This gear takes the drive from a servo motor to the large wheel that turns a robot on its foot. Distances run from the collar on the motor's shaft toward the shaft's end.

- Shaft 35 mm, 70 mm long, key 10 mm wide standing 3 mm proud, M12 thread in the end.
- Wheel: 84 teeth, module 2.5, 20°, 142.5 mm away, its teeth from 103 to 131 mm.
- The motor's front bearing sits 20 mm behind the collar and should not carry the full tooth force.
- The housing offers a 90 mm bore for a 6011 bearing (55 × 90 × 18), from 70 to 88 mm. Just past the bearing it narrows to a cast hole of 84 mm. Motor and gear go in together through both.
- 35 N m rated, 87 N m peak, up to 3,000 rpm, in grease.
- 300 a year, at low cost.

Centre distance and module leave 30 teeth. Their tip diameter is 80 mm, so the gear passes through the 90 mm bearing bore with the motor, and through the 84 mm hole past it with 2 mm to spare all round. The teeth are 30 mm wide and overlap the wheel by 1 mm at each side.

They sit well beyond the shaft's end, so the gear is a 132 mm long sleeve with a bearing seat of its own. The 6011 lies between a 62 mm shoulder and a circlip. With the teeth 38 mm past it, the motor's front bearing takes 38 / 99, about 0.4 of the tooth force.

Peak force is 87 / 0.0375 = 2.3 kN, which gives about 90 MPa at the tooth root. The keyway's corners leave 4.6 mm of wall under the circlip groove.

I hob it from 16MnCr5, case-harden it and polish the flanks. Grinding them would cost more, so the teeth are cut 0.15 mm thinner to leave play after hardening.

The model, in build123d:

```python
"""J1 pinion."""

import math
from collections import namedtuple
from build123d import *

def up(z, x=0, y=0):
    return Plane((x, y, z), x_dir=(1, 0, 0), z_dir=(0, 0, 1))


def polar(radius, angle):
    return radius * math.cos(math.radians(angle)), radius * math.sin(math.radians(angle))


PLAY = 0.04  # off a ground diameter that runs or locates
Motor = namedtuple("Motor", "name side pilot pitch_d bolt shaft reach collar neck flange seam end cap_d cap key kg")
LARGE = Motor("AC servo motor 400 V 5.5 kW, 35 N m at 1500 rpm, 3000 rpm at most, 180 flange, with 24 V spring brake and 17 bit absolute encoder",
              180, 114.3, 200, 12, 35, 79, 42, 9, 18, 238, 315, 92, 358, (10, 3), 29)
Bearing = namedtuple("Bearing", "name bore outside width kg")
B6011 = Bearing("ball bearing 6011-2RS C3", 55, 90, 18, 0.38)
Pair = namedtuple("Pair", "module pinion wheel")
J1_PAIR = Pair(2.5, 30, 84)
BACKLASH = 0.06
SplineSize = namedtuple("SplineSize", "teeth tip bore")
SPLINE_MODULE, SPLINE_ANGLE = 0.6, 25
CLIPS = {15: (14.3, 1, 20), 30: (28.6, 1.5, 38), 45: (42.5, 1.75, 55), 55: (52, 2, 64)}  # DIN 471 by shaft: groove, thickness, outside


def centres(pair):
    return pair.module * (pair.pinion + pair.wheel) / 2


J1_MOTOR_ANGLE = 9
J1_MOTOR = up(415, *polar(centres(J1_PAIR), J1_MOTOR_ANGLE))
PINION_BEARING = J1_MOTOR.offset(-97)
CUT = Mode.SUBTRACT


def chamfered(points):
    """The corners of an outline, with each (u, v, -c) opened into a chamfer of c."""
    corners = []
    for before, point, after in zip((points[-1], *points[:-1]), points, (*points[1:], points[0])):
        if len(point) == 3 and point[2] < 0:
            here = Vector(*point[:2])
            corners += [tuple(here - (Vector(*other[:2]) - here).normalized() * point[2])[:2] for other in (before, after)]
        else:
            corners.append(point)
    return corners


def outline(points):
    """A sketch through (u, v), (u, v, radius) or (u, v, -chamfer)."""
    points = chamfered(points)
    with BuildSketch() as sketch:
        Polygon(*[p[:2] for p in points], align=None)
        for point in points:
            if len(point) == 3 and point[2]:
                fillet(sketch.vertices().sort_by_distance(point[:2])[0], point[2])
    return sketch.sketch


def turned(profile, plane=Plane.XY, mode=Mode.ADD):
    """Revolves (radius, height) about the plane's normal."""
    section = Plane(plane.origin, x_dir=plane.x_dir, z_dir=-plane.y_dir) * outline(profile)
    return revolve(section, Axis(plane.origin, plane.z_dir), mode=mode)


Gear = namedtuple("Gear", "module teeth span hub inside fit")


def spline_shift(spline):
    return (spline.tip / SPLINE_MODULE - spline.teeth) / 2 - 1


def groove(r, floor, z, width):
    return (r, z - 0.05), (floor, z - 0.05), (floor, z + width + 0.05), (r, z + width + 0.05)


def clip_groove(d, z, clip=None):
    floor, width, _ = clip or CLIPS[round(d)]
    return groove(d / 2, floor / 2, z, width)


def plain_bore(d, length, edge=0.5):
    return (d / 2, 0, -edge), (d / 2, length, -edge)


def gear_length(gear):
    return gear.inside[-1][1]


PINION_SHOULDER = J1_MOTOR.origin.Z - LARGE.neck - PINION_BEARING.origin.Z
PINION_CLIP = PINION_SHOULDER - B6011.width - CLIPS[B6011.bore][1]
J1_PINION = Gear(J1_PAIR.module, J1_PAIR.pinion, (102, 132), ((27, 0, -0.5), (27, PINION_CLIP - 6), (B6011.bore / 2, PINION_CLIP - 5), *clip_groove(B6011.bore, PINION_CLIP),
                                                              (B6011.bore / 2, PINION_SHOULDER), (31, PINION_SHOULDER), (31, 102)), plain_bore(LARGE.shaft, 132), LARGE.key)


def gap_half_angle(module, teeth, radius, pressure, backlash):
    """Half the angle between two involute teeth at a radius, in degrees."""
    pitch_r = module * teeth / 2
    involute = lambda r: math.tan(a := math.acos(min(1, pitch_r * math.cos(math.radians(pressure)) / r))) - a
    return math.degrees(math.pi / (2 * teeth) + backlash / (2 * pitch_r) - involute(pitch_r) + involute(radius))


def flank(module, teeth, over=0, backlash=None):
    """Radius and half gap angle at a flank's root, at the foot and middle of its involute, and at its tip."""
    pitch_r = module * teeth / 2
    root, tip = pitch_r - 1.25 * module, pitch_r + module + over
    foot = max(pitch_r * math.cos(math.radians(20)), root + 0.25 * module)
    return [(r, gap_half_angle(module, teeth, r, 20, backlash or BACKLASH * module)) for r in (root, foot, 0.55 * foot + 0.45 * tip, tip)]


def spline_flank(spline, play, *root):
    """Radius and half gap angle, from just inside the hub's bore to just outside the shaft's tips."""
    thinner = play - 2 * SPLINE_MODULE * spline_shift(spline) * math.tan(math.radians(SPLINE_ANGLE))
    return [(d / 2, gap_half_angle(SPLINE_MODULE, spline.teeth, d / 2, SPLINE_ANGLE, thinner)) for d in (*root, spline.bore - 0.1, (spline.bore + spline.tip) / 2, spline.tip + 0.2)]


def toothed(side, teeth):
    """A wheel with its first tooth on +x; the last three places of its flank lie on an arc."""
    step, edges = 360 / teeth, []
    for k in range(teeth):
        rise, fall = ([polar(r, k * step + way * (step / 2 - a)) for r, a in side] for way in (-1, 1))
        edges += [Edge.make_line(rise[-1], fall[-1]), Edge.make_line(fall[0], polar(side[0][0], (k + 0.5) * step + side[0][1]))]
        for line in (rise, fall):
            edges += [Edge.make_three_point_arc(*line[-3:]), *(Edge.make_line(root, line[-3]) for root in line[:-3])]
    with BuildSketch(mode=Mode.PRIVATE) as sketch:
        add(Face(Wire.combine(edges)[0]))
    return sketch.sketch


def cut_hub_spline(spline, start, end, thinner=0):
    extrude(up(start) * toothed(spline_flank(spline, -PLAY - thinner), spline.teeth), end - start, mode=CUT)


def keyway_top(bore, key):
    return bore / 2 + key[1] + 0.3


def cut_keyway(bore, key, length):
    Box(keyway_top(bore, key), key[0], length, align=(Align.MIN, Align.CENTER, Align.MIN), mode=CUT)


def gear_blank(gear, over=0):
    tip, (start, end) = gear.module * (gear.teeth + 2) / 2 + over, gear.span
    return (*(p for p in gear.hub if p[1] <= start), (tip, start), (tip, end), *(p for p in gear.hub if p[1] >= end), *reversed(gear.inside))


gear = J1_PINION

with BuildPart() as part:
    turned(gear_blank(gear, 1))
    extrude(toothed(flank(gear.module, gear.teeth), gear.teeth), gear_length(gear), mode=Mode.INTERSECT)
    if isinstance(gear.fit, SplineSize):
        cut_hub_spline(gear.fit, 0, gear_length(gear))
    else:
        cut_keyway(2 * gear.inside[-1][0], gear.fit, gear_length(gear))

result = part.part
```
